Job: close the outer end of a round solenoid coil and lead its magnetic flux from the case to the tube in the middle. z is measured from the coil's inner end.

The case is a steel tube of 45 mm outside diameter that ends at z = 53. Its last 3 mm are bored to 40.5 mm, the rest to 40. The winding's former ends at z = 50. A 22 mm tube passes through on the axis; the coil must slide off it by hand. The armature in that tube is 15.8 mm in diameter, and the plate must not choke its flux.

A nut, 29.5 mm across, bears on the outside at z = 54 with about 900 N. Its 22 × 1.5 O-ring seals on the same face, round the tube. None of that force may reach the winding. The plate has to stay in place by itself while plastic is moulded into the case. It is used outdoors; 3,000 a year.

Magnetic and cheap means mild steel, here turned from bar and zinc plated against the weather.

The plate is 4 mm thick. At its 22.4 mm bore the flux crosses π × 22.4 × 4 = 281 mm², more than the armature's 196 mm². The bore leaves 0.2 mm all round the tube: enough to slide, and a short gap for the flux.

The inner 3 mm are 40.55 mm across, a 0.05 mm press fit in the case, with a chamfer to start it. That grips with roughly 0.9 kN and keeps the plate in place until the mould closes. The melt pushes harder: 300 bar on the ring between the former's 37.5 mm flange and the case's 40 mm bore, 152 mm², makes 4.6 kN. So the press fit alone does not hold the plate during moulding: the mould must bear on its outer face. The last 1 mm widens to 45 mm and lies on the case's end, so the nut's 900 N goes into the case and not into the winding.

The outer face is plain and flat for nut and O-ring, with a 0.4 mm chamfer at the rim.

CAD program (CadQuery, mm):

```python
"""Coil end plate. z = 0 is its inner face, at z = 50 on the coil; z runs outward."""

import cadquery as cq

PRESS = 0.05
COIL_D = 45
TUBE_D = 22
CASE_SEAT = 40.5
PLATE_T = 4
PLATE_RIM = 1
PLATE_OUTSIDE = [(CASE_SEAT - 0.4, 0), (CASE_SEAT + PRESS, 0.5), (CASE_SEAT + PRESS, PLATE_T - PLATE_RIM),
                 (COIL_D, PLATE_T - PLATE_RIM), (COIL_D, PLATE_T - 0.4), (COIL_D - 0.8, PLATE_T)]
PLATE_BORE = TUBE_D + 0.4
profile = [(PLATE_BORE, 0), *PLATE_OUTSIDE, (PLATE_BORE, PLATE_T)]

result = (
    cq.Workplane("XZ")
    .polyline([(d / 2, z) for d, z in profile])
    .close()
    .revolve(360, (0, 0, 0), (0, 1, 0))
)
```
